Please design the window over a toy robot's lit eyes. It should look dark until two blue lamps shine behind it. Coordinates: x from the middle, z above the floor, in mm.

It goes into a seat 0.9 mm below the head's skin. The seat's half outline has corners at (20.5, 278.5), (21, 306.5), (16, 306) and (8, 300.5), with radii of 5, 1, 2 and 3. Inside it an opening reaches x ±18 from z 281.5 to 298.

The skin's half width, forward reach and fullness (0.55 is an ellipse, 1 nearly square) are 25, 32, 0.68 at z 269; 26.3, 32.5, 0.7 at z 279; 26, 30.5, 0.72 at z 298; 24.5, 25, 0.75 at z 306.5; and 19, 18, 0.75 at z 310.5.

The toy is dropped from 850 mm and handled by children, so no edge may be sharp. Yearly need: 100,000.

A window that gets dropped on its face should not splinter, so I take polycarbonate rather than acrylic. Smoked resin hides the lamps when they are off and needs no paint.

The outer face follows the head's skin 0.8 mm proud, so the visor reads as a separate glossy piece. The back lies 0.84 mm below the skin, which leaves 0.06 mm over the seat for glue. That makes the wall 1.64 mm thick. The edge stands 0.12 mm inside the seat all round. Beyond the opening there are 2.9 mm of land for the glue at the bottom and 2.4 mm at the middle of the top.

At the sides the skin turns steeply backward, and a plain cut there would leave thin, sharp edges. A second cut from behind takes them off and leaves them blunt. The piece has no clips or holes, so it moulds between two halves on a curved parting.

The front rim is rounded to 0.3 mm all round. Without a radius it would miss the rule on sharp edges: along the bottom it would be a square corner that stands 0.8 mm proud, where fingers reach it. The parting follows the back rim, so that no flash forms on the front one.

The model, in CadQuery:

```python
"""Visor."""

import math
import cadquery as cq

GAP = 0.15
SKIN_DRAFT = 3
END_DRAFT = 1
FAIRING = 40  # passes that draw a loft to its sections
HEAD_Z = 269
HEAD_ROWS = [(HEAD_Z + GAP, 25, 32, 16, 0.68, 0.85), (279, 26.3, 32.5, 17, 0.7, 0.85), (298, 26, 30.5, 16.5, 0.72, 0.85), (306.5, 24.5, 25, 14, 0.75, 0.85), (310.5, 19, 18, 10, 0.75, 0.8), (312, 11, 10, 5, 0.7, 0.7)]
VISOR, VISOR_SEAT, VISOR_PROUD = [(20.5, 278.5, 5), (21, 306.5, 1), (16, 306, 2), (8, 300.5, 3)], 0.9, 0.8
VISOR_BACK = [(-23.4, 275), (-22.4, 293, 30), (-20.2, 302, 8), (-15.5, 308), (0, 308), (0, 275)]  # blunts the side edges
VISOR_RIM = 0.3  # rounds the front rim; the mould parts along the back one


def slope(degrees):
    return math.tan(math.radians(degrees))


def both_sides(points):
    """A symmetric outline from its half on +u."""
    return [*points, *((-p[0], *p[1:]) for p in reversed(points))]


def outline(workplane, points):
    """A closed outline; a point is (u, v) or (u, v, corner radius)."""
    p = [cq.Vector(q[0], q[1]) for q in points]
    for k, q in enumerate(points):
        a, b = (p[k - 1] - p[k]).normalized(), (p[(k + 1) % len(p)] - p[k]).normalized()
        radius, half = q[2] if len(q) > 2 else 0, a.getAngle(b) / 2
        start = p[k] + a * (radius / math.tan(half))
        workplane = workplane.lineTo(start.x, start.y) if k else workplane.moveTo(start.x, start.y)
        if radius:
            middle = p[k] + (a + b).normalized() * (radius / math.sin(half) - radius)
            end = p[k] + b * (radius / math.tan(half))
            workplane = workplane.threePointArc((middle.x, middle.y), (end.x, end.y))
    return workplane.close()


def between(rows, v):
    """The row at v, on curves that pass through the given rows and never overshoot them."""
    k = min(max(sum(r[0] <= v for r in rows) - 1, 0), len(rows) - 2)
    step = rows[k + 1][0] - rows[k][0]
    t = min(max((v - rows[k][0]) / step, 0), 1)
    out = [v]
    for i in range(1, len(rows[0])):
        p, q, r = ((rows[j + 1][i] - rows[j][i]) / (rows[j + 1][0] - rows[j][0]) for j in (max(k - 1, 0), k, min(k + 1, len(rows) - 2)))
        m0, m1 = (2 * a * q / (a + q) if a * q > 0 else 0 for a in (p, r))
        out.append((1 + 2 * t) * (1 - t) ** 2 * rows[k][i] + t * t * (3 - 2 * t) * rows[k + 1][i] + step * t * (1 - t) * ((1 - t) * m0 - t * m1))
    return out


def bezier(poles, t):
    n = len(poles) - 1
    return sum(math.comb(n, j) * t**j * (1 - t) ** (n - j) * pole for j, pole in enumerate(poles))


def faired(values):
    """The poles of a smooth curve through evenly spaced values."""
    n, poles = len(values) - 1, values
    for _ in range(FAIRING):
        poles = [pole + value - bezier(poles, i / n) for i, (pole, value) in enumerate(zip(poles, values))]
    return poles


def arch(z, half, high, full, drop, tilt):
    """The -x half of a section, from the rim to the crown. full: 0.55 is an ellipse, 1 nearly square."""
    rise = high + drop
    return [
        (-half, drop, z),
        (-half + min(full * high * slope(SKIN_DRAFT), 0.25 * half), drop - full * rise, z + full * rise * tilt),
        (-half * full, -high, z + rise * tilt),
        (0, -high, z + rise * tilt),
    ]


def head_sections(wall, count=17):
    """Arches up the front of the head. The wall is taken off the body; a negative wall grows it."""
    z0, z1 = HEAD_ROWS[0][0] + wall, HEAD_ROWS[-1][0] - wall
    least = min if wall >= 0 else max
    fine = []
    for k in range(121):
        z = z0 + (z1 - z0) * k / 120
        near = [(between(HEAD_ROWS, z + abs(wall) * math.sin(t)), wall * math.cos(t)) for t in (j * math.pi / 16 for j in range(-7, 8))]
        fine.append((z, least(r[1] - w for r, w in near), least(r[2] - w for r, w in near), between(HEAD_ROWS, z)[4]))
    run = [0]
    for a, b in zip(fine, fine[1:]):
        run.append(run[-1] + math.hypot(b[0] - a[0], (b[1] - a[1]) / 1.5, (b[1] - a[1]) / 1.5))
    along = [(s, *row) for s, row in zip(run, fine)]
    rows = [between(along, run[-1] * k / (count - 1))[1:] for k in range(count)]
    v0, v1 = rows[0][0], rows[-1][0]
    return [arch(*row, drop=0.5 * (wall > 0), tilt=slope(END_DRAFT) * (v0 + v1 - 2 * row[0]) / (v1 - v0)) for row in rows]


def behind_skin(wall, tol):
    """All that lies behind the head's front skin, with one smooth face fitted across both halves."""
    sections = head_sections(wall)
    rails = [[faired([a[k][i] for a in sections]) for i in range(3)] for k in range(4)]
    points = []
    for k in range(25):
        v = 0.1 + 0.7 * k / 24
        poles = [[bezier(rail[i], v) for rail in rails] for i in range(3)]
        left = [tuple(bezier(p, u / 20) for p in poles) for u in range(5, 21)]
        right = [(-x, y, z) for x, y, z in reversed(left[:-1])]
        points.append([cq.Vector(*p) for p in left + right])
    face = cq.Face.makeSplineApprox(points, tol=tol, minDeg=3, maxDeg=8)
    return cq.Solid.extrudeLinear(face, cq.Vector(0, 40, 0))


visor_outline = outline(cq.Workplane("XZ", origin=(0, -8, 0)), both_sides(VISOR)).offset2D(-0.12).extrude(32)
visor_back = outline(cq.Workplane("YZ"), VISOR_BACK).extrude(30, both=True)

# The seat has a seam down the middle
middle = cq.Face.makePlane(200, 200, (0, 0, 290), (1, 0, 0))
seat = cq.Workplane(obj=behind_skin(VISOR_SEAT - 0.06, 0.003).split(middle)).solids()

visor = cq.Workplane(obj=behind_skin(-VISOR_PROUD, 0.01)).intersect(visor_outline)
# Only the front rim is made of free curves here
visor = visor.edges().filter(lambda e: e.geomType() not in ("LINE", "CIRCLE")).fillet(VISOR_RIM)
visor = visor.cut(visor_back).cut(seat, clean=False)

result = cq.Workplane(obj=visor.val()).solids()
```
